We need 20 forearm shells a year for a prosthetic arm that holds 11.3 kg in the hand, 380 mm from the elbow axis. From that axis, lengths run to the wrist and depths to the back of the arm. Two 3 mm steel straps enter with inner faces 60 mm apart, from 4 to 22 mm deep and up to 96 mm along; cross screws pass them at 57 and 73 mm, 13 mm deep. A spring unit stands on two M4 feet at 66 and 135 mm, 63.5 and 65.5 mm deep. Its 50 mm hand wheel, centred 46 mm deep, travels between 93 and 118 mm and is turned from outside. A wrist ring, 50 mm across, is bonded in between 262 and 292 mm, centred 21 mm deep. A key must reach the ring's M3 set screw from the arm's inner side, at 275.5 mm and 21 mm deep. At 135° of bend the shell must clear the upper arm's 76 mm round foot, which starts 21 mm from the axis.

This is a closed tube that must open at one end for the bent elbow. I sinter it in PA12, standing on its wrist end, and lacquer it. A freeform shell at this number does not pay for moulds.

The wall is 2.5 mm. The weakest stretch is beside the wheel's window, where little more than two side walls some 80 mm deep remain. The load bends them with roughly 32 N m, about 6 MPa. Size gives the strength, so the wall can stay thin.

The front is scooped out to about 120 mm from the axis, and the rim is relieved inside so that the upper arm's foot passes with 1 mm to spare at full bend. Rails inside guide the two straps, and the cross screws draw shell and straps together.

A window in the underside lets the wheel's rim out, with a dish 1 mm deep round it for the fingers. The wrist end is thickened into a round seat, 50.4 mm across, which leaves 0.2 mm for glue.

CAD program (CadQuery, mm):

```python
"""Forearm shell. From the elbow axis X runs to the wrist, Y to the arm's inner side and Z to its front, so depths are negative."""

import math
import cadquery as cq

FLEX_RANGE = (-5, 135)
FOREARM_LENGTH = 295
WRIST_DROP = 21
BAND_R, BAND_TOP = 38, 43
COLLAR_Z = (21, 38)
RING_GLUE = 0.2
STRAP_Y = 30
STRAP_T = 3
STRAP_Z = (-22, -4)
STRAP_END = 96
STRAP_SCREWS = [(57, -13), (73, -13)]
FOREARM_ROWS = [(-12, -41, 41, -47, 30, (3, 2.3), -2), (8, -41.5, 41.5, -57, 30, (3, 2.3), -3), (45, -42, 42, -66, 28, (2.8, 2.2), -8),
                (90, -43, 43, -70, 26, (2.3, 2.2), -15), (130, -42, 42, -70, 25, 2.1, -20), (175, -39, 39, -66, 20, 2.1, -22),
                (220, -35, 35, -60, 15, 2, -22), (260, -31, 31, -54, 10, 2, -21), (292, -28, 28, -49, 7, 2, -21)]
FOREARM_WALL = 2.5
SCOOP = [(11, 11), (45, 12), (72, 14.3), (90, 16.8), (104, 19), (115, 22), (122, 26), (126, 34)]  # so that the upper arm clears it at full bend
SCOOP_TRIM = (80, 40, 28)  # an ellipse that blunts the scoop's end: its middle and half axes
BAND_ROOM = 1  # inside the scoop's rim, round the upper arm's foot at full bend
HEEL = [(11, 11), (3, -10), (-2, -24), (-2, -38), (5, -54), (16, -68)]
LIFT_Z = -46
WHEEL_X = 93
WHEEL_DISH = (23, 28, 1)
LIFT_TUBE = (118, 205)
LIFT_FEET = [(66, -63.5), (135, -65.5)]
WRIST_D = 50
WRIST_LENGTH = 30
BEZEL_T = 3
STATOR_SCREW_Z = -19.5


def cross_section(x, y0, y1, z0, z1, n, mid):
    """The outline across X at x. n: 2 an ellipse, 3 full, 6 nearly square, (above, below)."""
    y, half, edges = (y0 + y1) / 2, (y1 - y0) / 2, []
    for high, power in zip((z1 - mid, z0 - mid), n):
        turns = [k * math.pi / 200 for k in range(201)]
        rise = [abs(math.sin(t)) ** (2 / power) if 0 < k < 200 else 0 for k, t in enumerate(turns)]
        fine = [cq.Vector(x, y + half * math.copysign(abs(math.cos(t)) ** (2 / power), math.cos(t)), mid + high * r) for t, r in zip(turns, rise)]
        run = [0]
        for a, b in zip(fine, fine[1:]):
            run.append(run[-1] + (b - a).Length)
        points = [fine[0]]
        for k in range(1, 12):
            s = run[-1] * k / 12
            i = sum(r <= s for r in run) - 1
            points.append(fine[i] + (fine[i + 1] - fine[i]) * ((s - run[i]) / (run[i + 1] - run[i])))
        points.append(fine[-1])
        ways = [cq.Vector(0, 0, sign * high).normalized() * (run[-1] / 12) for sign in (1, -1)]
        edges.append(cq.Edge.makeSpline(points, ways, parameters=list(range(13)), scale=False))
    return cq.Wire.assembleEdges(edges)


def evened(rows, count):
    """Rows at even steps, on curves that pass through the given ones and never overshoot them."""
    steps = [math.hypot(b[0] - a[0], max(abs(v - u) for u, v in zip(a[1:5], b[1:5]))) for a, b in zip(rows, rows[1:])]
    rates = [[(v - u) / h for u, v in zip(a, b)] for a, b, h in zip(rows, rows[1:], steps)]
    slopes = [rates[0], *([2 * p * q / (p + q) if p * q > 0 else 0 for p, q in zip(a, b)] for a, b in zip(rates, rates[1:])), rates[-1]]
    out = []
    for i in range(count):
        s, k = i * sum(steps) / (count - 1), 0
        while k < len(steps) - 1 and s > steps[k]:
            s, k = s - steps[k], k + 1
        t, h = s / steps[k], steps[k]
        out.append([(1 + 2 * t) * (1 - t) ** 2 * a + t * (1 - t) ** 2 * h * p + t * t * (3 - 2 * t) * b + t * t * (t - 1) * h * q
                    for a, b, p, q in zip(rows[k], rows[k + 1], slopes[k], slopes[k + 1])])
    return out


def body(rows, wall=0.0, count=18):
    """A smooth solid along X through rows. With wall: the room inside, which runs past the open ends."""
    rows = [(*r[:5], *(r[5] if isinstance(r[5], tuple) else (r[5], r[5])), r[6]) for r in rows]
    if wall:
        near = [(rows[max(k - 1, 0)], rows[min(k + 1, len(rows) - 1)]) for k in range(len(rows))]
        rows = [(r[0], *(r[i] + wall * math.hypot(1, (b[i] - a[i]) / (b[0] - a[0])) * (1 if i % 2 else -1) for i in range(1, 5)), *r[5:]) for r, (a, b) in zip(rows, near)]
        rows[0] = (rows[0][0] - 1, *rows[0][1:])
        rows[-1] = (rows[-1][0] + 1, *rows[-1][1:])
    return cq.Solid.makeLoft([cross_section(*r[:5], r[5:7], r[7]) for r in evened(rows, count)])


RAIL_Y = STRAP_Y + STRAP_T + 0.1


def forearm_skin(wall=0.0):
    return cq.Workplane(obj=body(FOREARM_ROWS, wall, count=20))


end, (low, high) = FOREARM_LENGTH - BEZEL_T, STRAP_Z
rim = (
    cq.Workplane("XZ", origin=(0, -60, 0))
    .spline(SCOOP)
    .spline(HEEL)
    .polyline([SCOOP[-1], (SCOOP[-1][0], 60), (-40, 60), (-40, -80), (HEEL[-1][0], -80), HEEL[-1]])
    .wire()
    .extrude(-120)
)

# Rails for the straps, pads under the spring unit's feet and the wrist ring's seat
room = forearm_skin(FOREARM_WALL)
for s in (1, -1):
    rail = (
        cq.Workplane("XZ", origin=(0, s * (STRAP_Y + 0.4), 0))
        .polyline([(30, low - 8), (STRAP_END, low - 8), (STRAP_END, high + 8), (40, high + 8), (40, high), (30, high - 5)])
        .close()
        .extrude(-s * (50 - STRAP_Y - 0.4))
    )
    slot = cq.Workplane("XZ").moveTo(60, (low + high) / 2).rect(120, high - low + 0.6).extrude(-s * RAIL_Y)
    room = room.cut(rail.cut(slot))
for x, z in LIFT_FEET:
    room = room.cut(cq.Workplane("XY", origin=(x, 0, -80)).circle(6.5).extrude(z + 80))
room = room.cut(cq.Workplane("YZ", origin=(end - WRIST_LENGTH + 6, 0, -20)).rect(100, 100).extrude(WRIST_LENGTH - 1))

part = forearm_skin().cut(room).cut(rim)
part = part.cut(cq.Workplane("XY", origin=(SCOOP_TRIM[0], 0, 0)).ellipse(*SCOOP_TRIM[1:]).extrude(40))
part = part.cut(
    cq.Workplane("XY", origin=(0, 0, COLLAR_Z[0] - BAND_ROOM))
    .circle(BAND_R + BAND_ROOM)
    .extrude(BAND_TOP - COLLAR_Z[0] + BAND_ROOM)
    .rotate((0, 0, 0), (0, 1, 0), FLEX_RANGE[1] - 90)
)
part = part.cut(cq.Workplane("YZ", origin=(end + 1, 0, -WRIST_DROP)).circle(WRIST_D / 2 + RING_GLUE).extrude(-WRIST_LENGTH))
# a key reaches the wrist ring's set screw from the inner side
part = part.cut(cq.Workplane("XZ", origin=(FOREARM_LENGTH + STATOR_SCREW_Z, 0, -WRIST_DROP)).circle(1.5).extrude(-40))

# the hand wheel stands out here
wheel = cq.Workplane("XY", origin=((WHEEL_X + LIFT_TUBE[0]) / 2, 0, -80))
part = part.cut(wheel.rect(LIFT_TUBE[0] - WHEEL_X + 6, 41).extrude(LIFT_Z + 80).edges("|Z").fillet(4))
dish = cq.Workplane("XY", origin=((WHEEL_X + LIFT_TUBE[0]) / 2, 0, -80)).ellipse(*WHEEL_DISH[:2]).extrude(LIFT_Z + 80)
part = part.cut(dish.cut(forearm_skin(WHEEL_DISH[2])))

for x, z in LIFT_FEET:
    part = part.cut(cq.Workplane("XY", origin=(x, 0, z)).circle(4.5 / 2).extrude(-9))
    part = part.cut(cq.Workplane("XY", origin=(x, 0, z - FOREARM_WALL)).circle(8.4 / 2).extrude(-20))

# the tie screws go in from the inner side
part = part.cut(cq.Workplane("XZ", origin=(0, RAIL_Y, 0)).pushPoints(STRAP_SCREWS).circle(7.6 / 2).extrude(-20))
part = part.cut(cq.Workplane("XZ", origin=(0, -RAIL_Y, 0)).pushPoints(STRAP_SCREWS).circle(5 / 2).extrude(6.5))

result = part
```
